Two of these parts, laid face to face, form the core of a robot vacuum's sweeping roller. It turns at 1,400 rpm among dust and hair. Datum is the roller's axis at mid-length; sizes are in mm.

- Room for the core: radius 15, ends at ±75.
- Drive end: a square spigot, 6.6 across flats, reaches in to 68.1 and brings up to 0.25 N m. The roller must tilt off it by hand.
- Idle end: a steel pin, 3 in diameter, runs from −61.8 outward.
- Two soft blades, 1.0 thick and 137.4 long, lie opposite each other in the joint, from radius 5.5 outward. Each has three 3.0 holes at radius 9, at −55, 0 and 55.
- Each part carries one bristle strip, 3.8 wide with a base 1.1 thick, which should sweep dust toward the middle.

We need 120,000 a year.

The part fits itself when turned over, so one ABS mould makes the whole core. Small pins on one side of each end enter holes on the other, and ridges 0.35 mm high melt in an ultrasonic weld.

The core is 28 mm in diameter and 148 mm long, with a 2.2 mm wall and five cross ribs. The blade seats are 0.45 mm deep in each half, so the pair pinches the 1.0 mm blades by 0.1 mm. Three 2.9 mm pegs on each half keep one blade from being pulled out.

The drive socket is 7 mm across flats. Its 0.4 mm of play lets the roller tilt off. The square stands on a corner, so each half holds a plain V that the mould can form.

Outside, a groove 4 mm wide seats the bristle strip. It curves by 7.4 mm to either side, which turns the bristles toward the middle.

The part in build123d (millimetres):

```python
"""Roller half. Two are welded face to face on z = 0 and hold the blades and the idle pin between them."""

from math import cos, pi, radians, tan
from build123d import *

SIDES = (1, -1)  # signs for the two sides of the axis, or the two ends
WALL = 2
DRAFT = 1
RIB_DRAFT = 0.6
DIRECTOR_HALF, DIRECTOR_H, DIRECTOR_FLANK = 0.35, 0.35, 40  # the ridge that melts in an ultrasonic weld, drawn as moulded
CORE_R = 14
ROLLER_HALF = 74
ROW_SWEEP = 7.4
BLADE_PEGS, BLADE_SEAT = [(x, 9) for x in (-55, 0, 55)], 0.45
SOCKET_FLATS = 7
SOCKET_DEPTH = 5
BLADE_HALF = ROLLER_HALF - SOCKET_DEPTH - 0.3


def oblong(x, y, z, r, shrink=0.0):
    """A rectangle's outline at height z, with corners of radius r, set in by shrink."""
    (x0, x1), (y0, y1) = sorted(x), sorted(y)
    wire = Wire.make_rect(x1 - x0 - 2 * shrink, y1 - y0 - 2 * shrink, Plane(((x0 + x1) / 2, (y0 + y1) / 2, z)))
    return Face(wire).fillet_2d(max(r - shrink, 0.2), wire.vertices()).outer_wire() if r else wire


class Block(BasePartObject):
    """A block that spans x and y at z[0] and narrows by its draft toward z[1]."""

    def __init__(self, x, y, z, r=0, draft=DRAFT, mode=Mode.ADD):
        shrink = abs(z[1] - z[0]) * tan(radians(draft))
        super().__init__(Solid.make_loft([oblong(x, y, z[0], r), oblong(x, y, z[1], r, shrink)], ruled=True), mode=mode)


class Post(BasePartObject):
    """A round post or cored hole of diameter d at z[0] that narrows by its draft toward z[1]."""

    def __init__(self, d, z, draft=0.0, mode=Mode.ADD):
        height, foot = abs(z[1] - z[0]), Plane((0, 0, z[0]), (1, 0, 0), (0, 0, z[1] - z[0]))
        post = Solid.make_cone(d / 2, d / 2 - height * tan(radians(draft)), height, foot) if draft else Solid.make_cylinder(d / 2, height, foot)
        super().__init__(post, mode=mode)


def both(half):
    return -half, half


def about(middle, half):
    return middle - half, middle + half


def sided(side, span):
    return tuple(side * v for v in span)


def director(start, end):
    """An energy director along x or y that hangs from z = 0."""
    x, y = ((min(span) - DIRECTOR_HALF, max(span) + DIRECTOR_HALF) for span in zip(start, end))
    return Block(x, y, (0, -DIRECTOR_H), draft=DIRECTOR_FLANK, mode=Mode.PRIVATE)


def row_y(x):
    return ROW_SWEEP * cos(pi * x / ROLLER_HALF)


def row_band(half, length):
    """The plan of a row of bristles, which sweeps toward the middle."""
    xs = [length * k / 8 for k in range(-8, 9)]
    near, far = ([(x, row_y(x) + s * half) for x in xs] for s in SIDES)
    face = Face(Wire([Edge.make_spline([Vector(*p) for p in near]), Edge.make_line(near[-1], far[-1]), Edge.make_spline([Vector(*p) for p in far]), Edge.make_line(far[0], near[0])]))
    return Solid.extrude(face, (0, 0, 20))


def drum(r, x):
    return Solid.make_cylinder(r, x[1] - x[0], Plane.YZ.offset(x[0]).rotated((180, 0, 0)))


def half_drum(r, half):
    return drum(r, both(half + 1)) & Block(both(half), both(r + 1), (0, r + 1), draft=RIB_DRAFT, mode=Mode.PRIVATE)


inside, socket = CORE_R - 2.2, both(SOCKET_FLATS / 2)
with BuildPart() as half:
    add(half_drum(CORE_R, ROLLER_HALF))
    add(half_drum(inside, ROLLER_HALF - WALL), mode=Mode.SUBTRACT)
    room = drum(CORE_R - 1.2, both(ROLLER_HALF - 0.5))
    for x, y in BLADE_PEGS:  # ribs
        add(Block(about(x, 0.7), both(CORE_R), (0, CORE_R), draft=-RIB_DRAFT, mode=Mode.PRIVATE) & room)
        for s in SIDES:
            add(Pos(x, s * y) * Post(4, (0, CORE_R), -RIB_DRAFT, mode=Mode.PRIVATE) & room)
    for x in (ROLLER_HALF - 12, -ROLLER_HALF + 10):
        add(Block(about(x, 0.9), both(CORE_R), (0, CORE_R), draft=-RIB_DRAFT, mode=Mode.PRIVATE) & room)
    add(Block((ROLLER_HALF - SOCKET_DEPTH, ROLLER_HALF - 1), both(7.5), (0, CORE_R), draft=-RIB_DRAFT, mode=Mode.PRIVATE) & room)  # hub of the socket
    for s in SIDES:
        Block(both(BLADE_HALF + 0.1), sided(s, (5.3, CORE_R + 1)), (-1, BLADE_SEAT), draft=0, mode=Mode.SUBTRACT)
    with Locations(*BLADE_PEGS):
        Post(2.9, (BLADE_SEAT, -0.4))
    for s in SIDES:
        with Locations((s * (ROLLER_HALF - 1), 9)):
            Post(1.1, (0, -1))
        with Locations((s * (ROLLER_HALF - 1), -9)):
            Post(1.2, (0, 1.2), mode=Mode.SUBTRACT)
    for x, y in ((ROLLER_HALF - 1, (6.3, 7.6)), (ROLLER_HALF - 1, (10.4, 13)), (1 - ROLLER_HALF, (2.4, 7.6)), (1 - ROLLER_HALF, (10.4, 13)), *[(x, (0.8, 4.6)) for x, _ in BLADE_PEGS]):
        add(director((x, y[0]), (x, y[1])))
    with Locations(Plane.YZ * Rot(0, 0, 45)):
        Block(socket, socket, (ROLLER_HALF - SOCKET_DEPTH - 1, ROLLER_HALF), draft=0, mode=Mode.SUBTRACT)
        Block(socket, socket, (ROLLER_HALF - 0.7, ROLLER_HALF), draft=-30, mode=Mode.SUBTRACT)
    add(drum(1.52, (-ROLLER_HALF, -ROLLER_HALF + 14)), mode=Mode.SUBTRACT)
    add(row_band(2, ROLLER_HALF - 1.5) - drum(CORE_R - 0.7, both(80)), mode=Mode.SUBTRACT)

result = half.part
```
